- Carries the elbow drive inside a robot's elbow box. x runs from the box's rear end, y from its middle, z from its lower edge.
- Box sides: inner faces at y ±45, each with a 6.2 mm slot at z 30; through it, 3.4 mm screw holes at x 14 and 44 and a 3 mm dowel hole at x 29.
- Motor: 28 mm square, face at x 51.2, M2.5 on 23 mm. Its worm lies along x at z 13.4, in bearings 8 x 16 x 5 and 5 x 11 x 5 that begin 2 and 36 mm from the face.
- Wheel and pinion: one unit, 42.1 mm across, on a 5 mm axle at x 77.2, z 39.5, filling y −9.9 to 14.8.
- Sector: pivot at x 154, z 50, tip radius 71, y 8.4 to 14.4. Keep fingers from its mesh.
- Gas springs: 6 mm rod at x 49.5, z 50; eyes from y ±25, and ahead of x 65 their tubes from y ±20.5; 680 N rearward.
- Arm bars swing at y ±15 to ±35 about x 52, z 10, up to z 28 ahead of that pivot and z 26.1 behind it.
- Gear loads: 70 N along the worm, 187 N at the pinion.
- Two yearly.

Motor, axle, gas springs and box sides all meet here, so one piece keeps their distances. Sintering makes that shape without tooling; the nylon's bearing seats are bored afterwards.

Wings reach both box sides above the swinging bars. Their 6 mm tongues lie in the side slots, with two screws and a 3 mm dowel each, and tie the box together.

The axle sits in two cheeks, 4.5 mm thick, on either side of the gear unit. A web below the wheel joins the inner cheek to the worm's barrel, so the 70 N thrust has a short path.

A lug of 14 mm diameter carries the gas springs' rod out to y ±24.8, right beside the eyes. This keeps the rod's bending small.

A hood 3 mm thick covers the pinion and stays 0.75 mm from the sector's teeth. It is 3.2 mm taller than the pinion needs, so the gear unit can be slid in under it, lifted clear of the worm.

The model, in FreeCAD:

```python
"""J3 case. Its wings tie the sides of the elbow box together, and its lug anchors the gas springs.
The origin is on the wheel's axis, at x 77.2, y 0, z 39.5 of the box."""

import math
import FreeCAD as App
import Part
from FreeCAD import Vector

CELL = 20
TONGUE, TONGUE_DEEP = 6, 5.5  # of the printed pieces that key into a slot
BOX_HALF = 65
BOX_INSIDE = BOX_HALF - CELL
BAR_GAP = 30
PIN_D = 6
ELBOW_PIVOT = 154
ROW_MID = 30
ROW_TOP = 50
WING_SCREWS, WING_DOWEL, WING_PIN = (14, 44), 29, (3, 16)
ANCHOR_X = 49.5
STRUT_Y = 28
STRUT_EYE_T = 6
LUG_HALF = STRUT_Y - STRUT_EYE_T / 2 - 0.2
WORM_D = 12
LEAD_ANGLE = math.degrees(math.asin(1 / WORM_D))
WORM_LEAD = math.pi / math.cos(math.radians(LEAD_ANGLE))
WORM_REACH = 26
WORM_NOSE = 10
WORM_ROOM = 6.6
WINDOW_HALF, WINDOW_LIP = (6, 4.5), 1.5  # the wheel's window in a case: over the thread and over the nose, and the wall at its rear end
WORM_SCREW_AT = 11.5
WHEEL_TEETH = 40
PINION_TEETH = 15
J3_TEETH = 140
WHEEL_UP = 10.5  # the wheel's axis lies this far under the sector's pivot
CHEEK_IN, CHEEK_OUT, CHEEK_WEB = -10.1, 15, -6
J3_CHEEK = dict(thick=4.5, inner=4.5, radius=6.5)
J3_BRIDGE = (-3, 8)  # from the wheel's axis: a rib on the inner cheek bridges the driver's way to a motor screw
AXLE_D = 5
SECTOR_Y, SECTOR_T = 8.4, 6
GUARD_R, GUARD_T, GUARD_GAP, WHEEL_LIFT = 9, 3, 0.75, 3.2  # the guard round a pinion, its gap to the sector, and how far the wheel is lifted to slide in under it
NEMA11 = dict(side=28, pitch=23, thread=2.5, plate=6)  # NEMA 11 face
NEMA_PILOT = 22
WORM_NEAR = (8, 16, 5)
WORM_FAR = (5, 11, 5)
PLASTIC_PRESS, WIDE_PLASTIC_PRESS = 0.05, 0.08  # of metal in plastic, to 25 mm and over
PILOT = {2.2: 1.7, 2.9: 2.3, 3: 2.55}  # for screws that form their thread in nylon
CLEAR = {2.2: 2.5, 2.5: 2.9, 2.9: 3.4, 3: 3.4, 4: 4.5, 5: 5.5, 6: 6.6}
X, Y, Z = Vector(1, 0, 0), Vector(0, 1, 0), Vector(0, 0, 1)
SIDES = (1, -1)


def polar(r, angle):
    return r * math.cos(math.radians(angle)), r * math.sin(math.radians(angle))


def four(pitches):
    return [(a * pitches[0] / 2, b * pitches[1] / 2) for a in SIDES for b in SIDES]


def block(xs, ys, zs):
    size = [abs(b - a) for a, b in (xs, ys, zs)]
    return Part.makeBox(*size, Vector(min(xs), min(ys), min(zs)))


def rod(d, start, end):
    start, end = Vector(start), Vector(end)
    way = end - start
    return Part.makeCylinder(d / 2, way.Length, start, way)


def outline(points):
    """The face within a closed outline."""
    return Part.Face(Part.makePolygon(points + points[:1]))


def slab(corners, start, end):
    """An outline of (x, z), extruded along y from start to end."""
    return outline([Vector(x, start, z) for x, z in corners]).extrude(Vector(0, end - start, 0))


def lathe(*corners):
    """An outline of (radius, z), revolved about z."""
    return outline([Vector(r, 0, z) for r, z in corners]).revolve(Vector(0, 0, 0), Z, 360)


def seat(d, depth, mouth, way, lead=0.4):
    """A bore with a lead-in chamfer; way looks out of its mouth."""
    tool = lathe((0, 0), (d / 2 + lead, 0), (d / 2, -lead), (d / 2, -depth), (0, -depth))
    return tool.transformed(App.Placement(Vector(mouth), App.Rotation(Z, way)).toMatrix())


def tight(bearing):
    """Its seat in nylon, as bored."""
    return bearing[1] - (PLASTIC_PRESS if bearing[1] <= 25 else WIDE_PLASTIC_PRESS)


def sink(d, depth, mouth, way=Z):
    """A plain hole from its mouth, against way; a negative depth goes along it."""
    return rod(d, mouth, Vector(mouth) - way * depth)


def nema_screws(size):
    return four([size["pitch"]] * 2)


def tongues(body, xs, z, screws, face=BAR_GAP / 2, wide=TONGUE):
    """Keys that lie in the slots left and right, with pilots for the screws that come through the profiles."""
    for s in SIDES:
        half = [(face - 1, wide / 2), (face + TONGUE_DEEP - 0.5, wide / 2), (face + TONGUE_DEEP, wide / 2 - 0.5)]
        points = [Vector(xs[0], s * y, z + h) for y, h in half] + [Vector(xs[0], s * y, z - h) for y, h in half[::-1]]
        key = outline(points).extrude(Vector(xs[1] - xs[0], 0, 0))
        body = body.fuse(key).removeSplitter()
        for x in screws:
            body = body.cut(sink(PILOT[2.9], 11.5, (x, s * (face + TONGUE_DEEP), z), Y * s))
    return body


def wheel_distance(teeth):
    return WORM_D / 2 + teeth * WORM_LEAD / math.pi / 2


def pinion_offset(teeth):
    """How far the wheel's axis lies behind the pivot of a sector."""
    return math.sqrt(((teeth + PINION_TEETH) / 2) ** 2 - WHEEL_UP**2)


J3_WHEEL_X = ELBOW_PIVOT - pinion_offset(J3_TEETH)
WORM_TIP = WORM_D / 2 + 1
RUN_OUT = 0.8  # for the reamer, at the floor of the far seat


def worm_frame(teeth, reach):
    """The motor's face in its drive's frame; x looks at the wheel."""
    return App.Placement(Vector(-reach, 0, -wheel_distance(teeth)), App.Rotation(Z, -Y, X))


def worm_barrel(teeth, reach, beyond, motor):
    """Motor plate and barrel."""
    half, nose, waist = motor["side"] / 2, reach + beyond, reach + WORM_ROOM + 0.4
    shapes = [
        block((-half, half), (-half, half), (0, motor["plate"])),
        lathe((0, 0), (11, 0), (11, reach - 9), (9.2, waist), (7.8, waist + 2), (7.8, nose + WORM_FAR[2] + 2.5), (0, nose + WORM_FAR[2] + 2.5)),
    ]
    matrix = worm_frame(teeth, reach).toMatrix()
    return [shape.transformed(matrix) for shape in shapes]


def worm_bores(teeth, reach, beyond, motor):
    """Seats, the wheel's window, and room for worm, screws and driver."""
    nose, near, wide, far = reach + beyond, 2 + WORM_NEAR[2], tight(WORM_NEAR) / 2, tight(WORM_FAR) / 2
    end, room = nose + WORM_FAR[2], reach + WORM_ROOM
    lip = reach - math.sqrt((teeth / 2 + 2) ** 2 - (wheel_distance(teeth) - WORM_TIP - 0.5 - WINDOW_LIP) ** 2)
    tools = [
        lathe((0, 0), (NEMA_PILOT / 2 + 0.5, 0), (NEMA_PILOT / 2 + 0.1, 0.4), (NEMA_PILOT / 2 + 0.1, 2.2), (wide + 0.3, 2.2), (wide, 2.5), (wide, near),
              (WORM_TIP + 0.5, near), (WORM_TIP + 0.5, room), (far + 0.4, room), (far + 0.4, nose - 0.4), (far, nose), (far, end - RUN_OUT), (far + 0.3, end - RUN_OUT), (far + 0.3, end),
              (4.3, end), (4.3, end + 3), (0, end + 3))
    ]
    for half, front in zip(WINDOW_HALF, (room, nose - 0.4)):
        tools.append(block((0, WORM_D), (-half, half), (lip, front)))
    heads = [(x, y, motor["plate"]) for x, y in nema_screws(motor)]
    tools += [sink(CLEAR[motor["thread"]], motor["plate"], head) for head in heads]
    tools += [sink(2 * motor["thread"] + 0.2, -reach - 30, head) for head in heads]
    tools.append(rod(4, (0, 0, WORM_SCREW_AT), (-30, 0, WORM_SCREW_AT)))
    matrix = worm_frame(teeth, reach).toMatrix()
    return [tool.transformed(matrix) for tool in tools]


def cheek_corners(size, foot):
    return [(-WORM_REACH, foot), (-WORM_REACH, -8), polar(size["radius"] - 0.1, 118), polar(size["radius"] - 0.1, 9), (9, foot)]


def case_cheeks(size, outer):
    """The cheeks that carry the axle; outer: the corners of the pinion's one. Below the wheel, a web ties the other to the barrel."""
    inner = cheek_corners(size, -wheel_distance(WHEEL_TEETH) - 4)
    cheeks = []
    for start, end, corners in ((CHEEK_WEB, CHEEK_IN - size["inner"], inner), (CHEEK_OUT + size["thick"], CHEEK_OUT, outer)):
        boss = rod(2 * size["radius"], (0, start, 0), (0, end, 0))
        cheeks.append(slab(corners, start, end).fuse(boss).removeSplitter())
    return cheeks


def axle_span(size):
    return CHEEK_OUT - CHEEK_IN + size["thick"] + size["inner"]


def wheel_room(size):
    """Room for the wheel, open upward, and the seat of its axle."""
    r = WHEEL_TEETH / 2 + 2
    left, low, right = Vector(-r, CHEEK_IN, 0), Vector(0, CHEEK_IN, -r), Vector(r, CHEEK_IN, 0)
    arc = Part.Arc(left, low, right).toShape()
    rest = Part.makePolygon([right, Vector(30, CHEEK_IN, 0), Vector(30, CHEEK_IN, 30), Vector(-r, CHEEK_IN, 30), left])
    room = Part.Face(Part.Wire([arc] + rest.Edges)).extrude(Vector(0, CHEEK_OUT - CHEEK_IN, 0))
    return [room, seat(AXLE_D - PLASTIC_PRESS, axle_span(size), (0, CHEEK_OUT + size["thick"], 0), Y)]


def hood(r, front, start, end):
    """A block with a round back of radius r, from y start to end; its flat front is at x front."""
    def at(x, z):
        return Vector(x, start, z)

    k = r * math.sqrt(0.5)
    edges = [
        Part.LineSegment(at(front, -r), at(0, -r)),
        Part.Arc(at(0, -r), at(-k, -k), at(-r, 0)),
        Part.LineSegment(at(-r, 0), at(-r, WHEEL_LIFT)),
        Part.Arc(at(-r, WHEEL_LIFT), at(-k, WHEEL_LIFT + k), at(0, WHEEL_LIFT + r)),
        Part.LineSegment(at(0, WHEEL_LIFT + r), at(front, WHEEL_LIFT + r)),
        Part.LineSegment(at(front, WHEEL_LIFT + r), at(front, -r)),
    ]
    return Part.Face(Part.Wire([edge.toShape() for edge in edges])).extrude(Vector(0, end - start, 0))


def nip_guard(cheek):
    """A hood round the pinion, open toward the sector; it grows from the cheek with these corners."""
    inner, outer = GUARD_R, GUARD_R + GUARD_T
    start = SECTOR_Y - 0.2
    guard, root = [hood(outer, outer, start, end).cut(hood(inner, outer, start, end)) for end in (start + SECTOR_T + 0.4, CHEEK_OUT)]
    return [guard, root.common(slab(cheek, start, CHEEK_OUT))]


def sector_room(teeth, up):
    centre = Vector(pinion_offset(teeth), 0, up)
    return rod(teeth + 2 + 2 * GUARD_GAP, centre + Y * (SECTOR_Y - 0.5), centre + Y * CHEEK_OUT)


WING_ROW, WING_BORE = ROW_MID - ROW_TOP + WHEEL_UP, 10
WING_MOUTHS = [(WING_DOWEL - J3_WHEEL_X, s * (BOX_INSIDE + TONGUE_DEEP), WING_ROW) for s in SIDES]

row, anchor, lug, cheek = WING_ROW, ANCHOR_X - J3_WHEEL_X, LUG_HALF, CHEEK_IN - J3_CHEEK["inner"]
wing, top, lip = (8 - J3_WHEEL_X, -WORM_REACH), row + 6, GUARD_R + GUARD_T + WHEEL_LIFT
outer = [(-46, top), (-46, row), (-4, row), (5, -4), (5, lip), (-8, lip), (-24, J3_CHEEK["radius"])]

case = block(wing, (-BOX_INSIDE, BOX_INSIDE), (row - 3.5, top))
case = case.cut(block(wing, (-BAR_GAP / 2, BAR_GAP / 2), (row - 4, row - 2)))  # over the motor
case = tongues(case, wing, row, [x - J3_WHEEL_X for x in WING_SCREWS], BOX_INSIDE)

solids = [
    slab([(anchor - 32, top), (anchor - 3.5, WHEEL_UP + 6), (anchor + 6, WHEEL_UP), (anchor + 6, top)], -10, 10),
    rod(14, (anchor, -lug, WHEEL_UP), (anchor, lug, WHEEL_UP)),
]
solids += worm_barrel(WHEEL_TEETH, WORM_REACH, WORM_NOSE, NEMA11)
solids.append(block((-WORM_REACH, NEMA11["plate"] - WORM_REACH), (-NEMA11["side"] / 2, NEMA11["side"] / 2), (row - 4, top)))
solids += case_cheeks(J3_CHEEK, outer)
solids.append(block(J3_BRIDGE, (cheek - 3.5, cheek), (-24, -6)))
for solid in solids:
    case = case.fuse(solid).removeSplitter()

# behind the bridge, where a rear bar passes, the driver's way is open to both sides
way_z = NEMA11["pitch"] / 2 - wheel_distance(WHEEL_TEETH)
case = case.cut(block((NEMA11["plate"] - WORM_REACH, J3_BRIDGE[0]), (cheek, -NEMA11["pitch"] / 2), (way_z - 2, way_z + 2)))
for tool in wheel_room(J3_CHEEK):
    case = case.cut(tool)
for solid in nip_guard(outer):
    case = case.fuse(solid).removeSplitter()

tools = [sector_room(J3_TEETH, WHEEL_UP)]
tools += worm_bores(WHEEL_TEETH, WORM_REACH, WORM_NOSE, NEMA11)
tools.append(seat(PIN_D + 0.2, 2 * lug, (anchor, lug, WHEEL_UP), Y))
tools += [sink(WING_PIN[0] - PLASTIC_PRESS, WING_BORE, mouth, Y * s) for mouth, s in zip(WING_MOUTHS, SIDES)]
for tool in tools:
    case = case.cut(tool)

result = case.removeSplitter()
Part.show(result)
```
